- Holds the fixed half of a drone's battery connector on a leg, where a student can reach it. 500 a year.
- The leg is a plain round tube, 18 mm across, which must not be drilled. About 90 mm of its length is free.
- On the inward side nothing may stand more than 7 mm off the tube, because the battery cage is there.
- The connector's section is 12 x 28 mm, with two corners cut by 4 mm at one end of the long side. It is 44 mm long, and its leads leave at the back.
- It has an M3 thread in one narrow side, the one away from the cut corners, 17 mm behind its mouth.
- It must go in one way only. The plug is pushed in and pulled out by hand at every battery change.
- Use: outdoors, -20 to 50 °C.

The bore for the leg, the keyed sleeve for the connector and the clamp bolt's hole run in three directions, square to each other. A mould would need slides for only 500 pieces a year, so I sinter the holder from PA12 powder without any tool.

A ring 24 mm across, with a 2 mm slit, closes on the tube under one M3 bolt, so the leg needs no hole. On the cage's side it stands only 3 mm off the tube. It is 33 mm high, as high as the sleeve beside it.

The sleeve sits on the outer side and is 34 mm long. Its opening follows the connector's section with 0.3 mm all round, including the two cut corners, so a reversed connector won't enter. Sintering holds such sizes only to about ±0.3 mm: with 0.1 mm all round, a 12.2 mm width could come out at 11.9 mm, and then the 12 mm connector wouldn't enter either way round. The 12.6 mm width comes out at 12.3 mm or more. Even in the widest opening, the cut corners stand more than 1 mm in the way of a reversed connector. An M3 screw through the narrow wall halfway along holds the connector, whose last 10 mm stay free for the leads.

The part in build123d (millimetres):

```python
"""Plug holder. A slit ring on the strut, with a grooved sleeve that takes the battery socket one way only."""

import math
from build123d import *

M3_CLEAR = 3.4
LEG_D = 18
FITTING_D = 23
RUNG_W = 11
RUNG_SLIT = 2
HOLDER_X = 20
HOLDER_Y = 2
HOLDER_L = 34
HOLDER_WALL = 2.5
HOLDER_BOLT_Y = -18.5
HOLDER_GROOVES, HOLDER_GROOVE = 3, (1.6, 0.6)
PLUG = (12, 28)
PLUG_KEY = 4                                        # two corners are cut at the minus pole, so the plug goes in one way only


def tan(degrees):
    return math.tan(math.radians(degrees))


def inset(points, by):
    """An anticlockwise polygon with its sides moved in; by is one figure, or one for each side."""
    by = by if isinstance(by, list) else [by] * len(points)
    lines = []
    for (x0, y0), (x1, y1), d in zip(points, points[1:] + points[:1], by):
        length = math.hypot(x1 - x0, y1 - y0)
        a, b = (y0 - y1) / length, (x1 - x0) / length
        lines.append((a, b, a * x0 + b * y0 + d))
    return [((c * e - f * b) / (a * e - d * b), (a * f - d * c) / (a * e - d * b)) for (a, b, c), (d, e, f) in zip(lines[-1:] + lines, lines)]


def turned(points, axis=Axis.Z, arc=360):
    """A solid of revolution: (radius, z) about Z, or (x, radius) about X, beginning on the +y side."""
    corners = [(a, 0, b) if axis == Axis.Z else (a, b, 0) for a, b in points]
    return Solid.revolve(Face(Wire.make_polygon(corners)), arc, axis)


def peg(at, d, z0, z1, draft):
    """An upright cone that is d across at z0 and narrows toward z1."""
    return turned([(0, z0), (d / 2, z0), (d / 2 - abs(z1 - z0) * tan(draft), z1), (0, z1)]).moved(Location((*at, 0)))


def lead_ins(at, d, half):
    """The chamfers at both mouths of an upright hole."""
    return [peg(at, d + 1, s * half, s * (half - 1.5), 30) for s in (1, -1)]


def bore(at, along, d, depth):
    return Solid.make_cylinder(d / 2, depth, Plane(origin=at, z_dir=along))


def plug_outline(less=0.0):
    """The battery connector's section; its key is at +y."""
    x, y = (v / 2 for v in PLUG)
    with BuildSketch() as outline:
        Polygon(*inset([(-x, -y), (x, -y), (x, y - PLUG_KEY), (x - PLUG_KEY, y), (PLUG_KEY - x, y), (-x, y - PLUG_KEY)], less), align=None)
        fillet(outline.vertices(), 2 - less)
    return outline.sketch


w, h = (v + 2 * HOLDER_WALL for v in PLUG)
with BuildPart() as holder:
    Cylinder(FITTING_D / 2 + 0.5, h)
    with Locations((0, HOLDER_BOLT_Y + 4, 0)):
        Box(RUNG_W, 16, h / 2)
    with BuildSketch(Plane.XZ.offset(-HOLDER_Y)), Locations((HOLDER_X, 0)):
        RectangleRounded(w + 1, h, 4)
        add(plug_outline(-0.3), mode=Mode.SUBTRACT)     # play all round; sintering holds the width to about 0.3 either way
    extrude(amount=HOLDER_L / 2, both=True)
    with Locations((HOLDER_X + (w + 1) / 2, HOLDER_Y, 0)), GridLocations(0, HOLDER_L / (HOLDER_GROOVES + 1), 1, HOLDER_GROOVES):
        Box(2 * HOLDER_GROOVE[1], HOLDER_GROOVE[0], h, mode=Mode.SUBTRACT)
    with Locations((FITTING_D / 2, 0, 0)):
        Box(4, 14, h - 8)
    Hole(LEG_D / 2)
    add(lead_ins((0, 0), LEG_D, h / 2), mode=Mode.SUBTRACT)
    Box(RUNG_SLIT, 2 * FITTING_D, h, align=(Align.CENTER, Align.MAX, Align.CENTER), mode=Mode.SUBTRACT)
    add(bore((-RUNG_W, HOLDER_BOLT_Y, 0), (1, 0, 0), M3_CLEAR, 1.5 * RUNG_W), mode=Mode.SUBTRACT)
    add(bore((HOLDER_X, HOLDER_Y, 0), (0, 0, -1), M3_CLEAR, h), mode=Mode.SUBTRACT)     # for the socket's screw

result = holder.part
```
